- This part holds the outer ring of a motor's front bearing against its shoulder, so that the shaft has no end float and the ring can't creep.
- Datum: the ring's free face, on the shaft's axis.
- The ring is 52 mm outside; its bare face runs in to 42.8 mm, where the bearing's seal begins. It stands 0.15 mm proud of the aluminium hub round it.
- The hub has four M3 threads on a 62 mm circle, 90° apart.
- A 31 mm shaft shoulder turns in the middle. A 73 mm ring on the rotor turns 7 mm behind the datum, and fixed windings begin at 78 mm diameter. Screw heads need 3 mm of that depth.
- Load: 200 N along the shaft, away from the shoulder. When warm, the seat loses its grip.
- Inside a sealed motor; 30,000 a year.

A flat ring does the whole job, so it is pierced and blanked from 2 mm galvanised strip in one stroke. It has no front or back and can't be fitted wrongly.

The 46 mm bore covers 3 mm of the bearing ring's face all round, yet stays 1.6 mm outside the bearing's seal. The 72 mm outside leaves 3.3 mm of steel beyond the 3.4 mm screw holes and 3 mm to the windings. With 3 mm heads on it the stack is 5 mm high, so 2 mm remains to the turning rotor.

The screws lie outside the bearing and draw the ring down towards the hub. Because the bearing stands 0.15 mm proud, the clamp touches it first and bends slightly, which keeps a load on it. The thrust adds 200 / 4 = 50 N a screw, before any prying.

CAD program (CadQuery, mm):

```python
"""Bearing clamp. Its screws draw it down on the front bearing's outer ring, which then has no end float and can't creep."""

import cadquery as cq

CLAMP_D = 72
CLAMP_BORE = 46
CLAMP_T = 2
CLAMP_PCD = 62
CLAMP_HOLE = 3.4

result = (
    cq.Workplane("XY")
    .circle(CLAMP_D / 2)
    .circle(CLAMP_BORE / 2)
    .polarArray(CLAMP_PCD / 2, 0, 360, 4)
    .circle(CLAMP_HOLE / 2)
    .extrude(CLAMP_T)
)
```
